- Holds a small mast upright on a drone's arm. The mast carries a satellite receiver with a compass, so it must not twist or lean.
- Datum: the arm tube's axis, z up.
- Arm: a 38.1 mm aluminium tube with 100 mm of free length. It may not be drilled. The clamp can be slid on from the tube's end before the arm is fitted.
- Mast: a 12.7 mm tube, 81 mm long, bonded in for good. Its foot stands at z = 23.
- Load: a 48 g receiver on top, and a hand knock of 20 N at the mast's upper end.
- Keep magnetic material to a minimum. Outdoor use.
- 60 a year.

A ring with a socket on top and a pinch lug below is awkward to machine and simple to print. At 60 a year, powder-printed PA12 needs no tool, and it is not magnetic.

The ring is 20 mm long with a 3.5 mm wall. It is slit at the bottom, and one M3 screw through the lug closes it on the tube, so the arm stays undrilled.

The mast's socket is 13.1 mm wide and 9 mm deep, which leaves 0.2 mm a side for adhesive. Its floor is 4 mm above the tube, so the mast never touches the arm. A 20 N knock at the top gives about 20 × 81 = 1.6 N m at the socket's floor. The socket's wall, 18.3 mm outside, sees about 4 MPa there, low for nylon.

Twist on the arm is resisted by friction alone, so the screw should be checked after a knock.

The part in FreeCAD (millimetres):

```python
"""Mast clamp."""

import FreeCAD as App
import Part
from FreeCAD import Vector

CLEAR = {2.2: 2.6, 3: 3.4, 4: 4.5}  # clearance holes
LEAD_IN = 0.5
TUBE_D = 38.1
FITTING_SLIT = 1.2
FITTING_W = 11
MAST_D = 12.7
MAST_FOOT = 23
MAST_SCREW_Z = -28


def clamp_bore(d, length):
    """About z, with a lead-in at both ends."""
    r, end = d / 2, length / 2
    lead = 2 * LEAD_IN
    bottom = Part.makeCone(r + lead, r, lead, Vector(0, 0, -end))
    middle = Part.makeCylinder(r, length - 2 * lead, Vector(0, 0, lead - end))
    top = Part.makeCone(r, r + lead, lead, Vector(0, 0, end - lead))
    return bottom.multiFuse([middle, top]).removeSplitter()


ring = Part.makeCylinder(TUBE_D / 2 + 3.5, 20, Vector(0, 0, -10))
ring = ring.rotated(Vector(0, 0, 0), Vector(0, 1, 0), 90)
socket = Part.makeCylinder(MAST_D / 2 + 2.8, MAST_FOOT + 9)
fitting = Part.makeBox(14, FITTING_W, 34, Vector(-7, -FITTING_W / 2, -34))
clamp = ring.multiFuse([socket, fitting]).removeSplitter()

clamp = clamp.cut(clamp_bore(TUBE_D, 20).rotated(Vector(0, 0, 0), Vector(0, 1, 0), 90))
clamp = clamp.cut(Part.makeCylinder(MAST_D / 2 + 0.2, 10, Vector(0, 0, MAST_FOOT)))
clamp = clamp.cut(Part.makeBox(20, FITTING_SLIT, 34, Vector(-10, -FITTING_SLIT / 2, -34)))
clamp = clamp.cut(
    Part.makeCylinder(CLEAR[3] / 2, 2 * FITTING_W, Vector(0, -FITTING_W, MAST_SCREW_Z), Vector(0, 1, 0))
)

result = clamp.removeSplitter()
Part.show(result)
```
